- Needed: 4,800 a year, four for each spraying drone.
- One half of a clamp that ties a cross tube to a landing skid and keeps the skids from spreading.
- Datum: the crossing of the two tube axes, in the parting plane between the halves.
- Skid: 28 mm tube along x, straight and undrilled.
- Cross tube: 28 mm, leaves along y but 5.3° towards +x in the two front clamps and 4.4° in the two rear ones. It begins about 21 mm from the datum and has a hole for an M4 bolt, square to the parting plane, at 40 mm.
- The other half is given: it takes two 3.5 mm tapping screws at x ±20, y -24, which reach 9 mm past the parting plane.
- Load: up to 270 N along the cross tube in a rough landing.
- Must serve left and right skids alike. Mud, stones, chemicals.

The skid may not be drilled here, so it has to be gripped; the cross tube can be pinned. That splits the part into two kinds of seat.

The run is 68 mm long with a 28 mm bore, and stops 0.15 mm short of the parting plane. With the other half doing the same, the screws draw on a 0.3 mm gap and squeeze the skid. The branch leans 4.9°, midway between front and rear, and is bored 29 mm instead, so the cross tube finds its own line before the M4 bolt pins it. At 270 N the bolt presses on about 4 mm of wall in each half, some 8 MPa.

Glass-filled nylon, moulded, takes that and shrugs off mud and chemicals. The walls are 4 mm round the skid and 3.3 mm round the branch. Behind the run a 3 mm ear carries two bosses, 10 mm high, with 3 mm holes, in which the tapping screws cut their own thread. Turned over, the same clamp fits the opposite skid, so one mould is enough.

CAD program (FreeCAD, mm):

```python
"""Tee base."""

import FreeCAD as App
import Part
from FreeCAD import Vector
from math import cos, radians, sin, tan

X, Y, Z = Vector(1, 0, 0), Vector(0, 1, 0), Vector(0, 0, 1)
ORIGIN = Vector(0, 0, 0)


def pos(x=0, y=0, z=0):
    return App.Placement(Vector(x, y, z), App.Rotation())


def rot(axis, angle):
    return App.Placement(ORIGIN, App.Rotation(axis, angle))


DRAFT = 1
SKID_D = 28
TEE_D = 36
TEE_RUN = 34
TEE_BRANCH = 58
TEE_BOLT = 40
TEE_SKEW = 4.9
TEE_EAR = 24
TEE_BORE, TEE_GAP = SKID_D + 1, 0.15
BRANCH = rot(Z, -TEE_SKEW)
TEE_SCREWS = [pos(x, -TEE_EAR) for x in (-20, 20)]


def span(x0, y0, x1, y1, r, z=0):
    """A rectangle with round corners, as a wire at height z."""
    corners = [
        (x1 - r, y0 + r, -90),
        (x1 - r, y1 - r, 0),
        (x0 + r, y1 - r, 90),
        (x0 + r, y0 + r, 180),
    ]
    arcs = [
        [Vector(x + r * cos(radians(a + t)), y + r * sin(radians(a + t)), z) for t in (0, 45, 90)]
        for x, y, a in corners
    ]
    edges = []
    for arc, following in zip(arcs, arcs[1:] + arcs[:1]):
        edges.append(Part.Arc(*arc).toShape())
        edges.append(Part.LineSegment(arc[2], following[0]).toShape())
    return Part.Wire(edges)


def cone(place, r0, r1, z0, z1):
    shape = Part.makeCone(r0, r1, abs(z1 - z0), Vector(0, 0, z0), Vector(0, 0, z1 - z0))
    return shape.transformed(place.toMatrix())


def rod(place, d, z0, z1, taper=0):
    """A round rod along the z axis of a place; with taper it narrows on its way."""
    if taper:
        end = d / 2 - abs(z1 - z0) * tan(radians(taper))
        return cone(place, d / 2, end, z0, z1)
    shape = Part.makeCylinder(d / 2, z1 - z0, Vector(0, 0, z0))
    return shape.transformed(place.toMatrix())


TEE_BOLT_AT = BRANCH * pos(0, TEE_BOLT, TEE_D / 2 + 0.5)


def tee_half(screw_hole, boss):
    """Half a tee clamp: the run lies along x, the branch along y."""
    run, branch = rot(Y, 90), BRANCH * rot(X, -90)
    branch_r = TEE_D / 2 - 0.2
    inset = 3 * tan(radians(DRAFT))
    ears = Part.makeLoft(
        [
            span(-28, -TEE_EAR - 6, 28, 0, 5),
            span(-28 + inset, -TEE_EAR - 6 + inset, 28 - inset, -inset, 5 - inset, 3),
        ],
        True,
        True,
    )
    body = rod(run, TEE_D, -TEE_RUN, TEE_RUN).multiFuse(
        [
            cone(run, TEE_D / 2, 0, -TEE_RUN, -TEE_RUN - 0.6),
            cone(run, TEE_D / 2, 0, TEE_RUN, TEE_RUN + 0.6),
            rod(branch, 2 * branch_r, 0, TEE_BRANCH),
            cone(branch, branch_r, 0, TEE_BRANCH, TEE_BRANCH + 0.6),
            ears,
            rod(TEE_BOLT_AT, 11, -5, 0, taper=3),
        ]
        + [rod(s, 9, 0, boss, taper=DRAFT) for s in TEE_SCREWS]
    )
    for s in TEE_SCREWS:
        body = body.cut(rod(s, screw_hole, boss, 0, taper=0.6))
    body = body.cut(rod(run, SKID_D, -TEE_RUN - 1, TEE_RUN + 1))
    body = body.cut(rod(branch, TEE_BORE, 0, TEE_BRANCH + 1))
    body = body.cut(rod(TEE_BOLT_AT, 4.5, -8, 0))
    # the gap that the screws draw on
    body = body.common(Part.makeBox(200, 200, 50, Vector(-100, -100, TEE_GAP)))
    return body.removeSplitter()


piece = tee_half(3, 10)

result = piece.mirror(ORIGIN, Z)
Part.show(result)
```
